Thumb clutch of a prosthetic hand: a bronze wheel slips between a bolt head and this plate when the thumb is knocked. Behind the plate is a stack of disc springs that presses with 1,330 N, on a circle only 6.2 mm across. The wheel rubs on a ring from 7.5 to 10.4 mm.

The plate must pass the springs' force on evenly and must not turn, or the springs would wear on their edges. It slides on a 5.97 mm shoulder. The only thing to hold it is the arm of the thumb's carrier, which begins 7.5 mm from the axis and has a slot 2.66 mm wide and 1.8 mm deep, open toward the wheel and ending 10.7 mm out.

Friction puts up to 0.9 N m on the plate. Grease and some damp. One per hand, 300 hands a year.

The springs press near the bore and the wheel resists further out, so a thin plate would dish and rub on one edge. I make it 1.5 mm thick. That still leaves 0.3 mm under it in the 1.8 mm slot, so the springs press it on the wheel and never the slot's floor.

Hard 301 strip is flat, springy and doesn't rust. The outline is laser-cut, the 6.1 mm bore drilled in a jig, and the piece tumbled.

The disc is 10.4 mm across, as large as the ring that it rubs on. One tongue, 2.5 mm wide, reaches 10.65 mm from the axis into the carrier's slot. At about 9 mm out it holds 0.9 N m with 100 N. Over the 4 mm back to the disc that bends it at 100 x 4 / 1.56 = about 255 MPa, far below what hard strip bears. Fillets of 1 mm ease the corners where it leaves the disc.

The model, in FreeCAD:

```python
"""Clutch washer. Flat between springs and wheel; its tongue lies in the carrier's arm, so that no spring turns on its edge."""

import math
import FreeCAD as App
import Part
from FreeCAD import Vector

CLUTCH_FACE = (7.5, 10.4)
WASHER_T = 1.5
WASHER_BORE = 6.1
TONGUE_W = 2.5
TONGUE_END = 9.4
FILLET_R = 1


def round_y(d, y0, y1, at=(0, 0)):
    return Part.makeCylinder(d / 2, abs(y1 - y0), Vector(at[0], min(y0, y1), at[1]), Vector(0, 1, 0))


def outline():
    """The disc with its tongue, a side view (x, z) with the inner corners rounded."""
    r = CLUTCH_FACE[1] / 2
    w = TONGUE_W / 2

    # centre of the right-hand fillet, and where it meets the disc and the tongue
    cx = w + FILLET_R
    cz = math.sqrt((r + FILLET_R) ** 2 - cx ** 2)
    disc_x = cx * r / (r + FILLET_R)
    disc_z = cz * r / (r + FILLET_R)
    angle = (math.pi + math.atan2(cz, cx) + math.pi) / 2
    mid_x = cx + FILLET_R * math.cos(angle)
    mid_z = cz + FILLET_R * math.sin(angle)

    def p(x, z):
        return Vector(x, -WASHER_T / 2, z)

    edges = [
        Part.Arc(p(-disc_x, disc_z), p(0, -r), p(disc_x, disc_z)).toShape(),
        Part.Arc(p(disc_x, disc_z), p(mid_x, mid_z), p(w, cz)).toShape(),
        Part.LineSegment(p(w, cz), p(w, TONGUE_END)).toShape(),
        Part.Arc(p(w, TONGUE_END), p(0, TONGUE_END + w), p(-w, TONGUE_END)).toShape(),
        Part.LineSegment(p(-w, TONGUE_END), p(-w, cz)).toShape(),
        Part.Arc(p(-w, cz), p(-mid_x, mid_z), p(-disc_x, disc_z)).toShape(),
    ]
    return Part.Wire(edges)


flat = Part.Face(outline())
washer = flat.extrude(Vector(0, WASHER_T, 0))
washer = washer.cut(round_y(WASHER_BORE, -2, 2))

result = washer
Part.show(result)
```
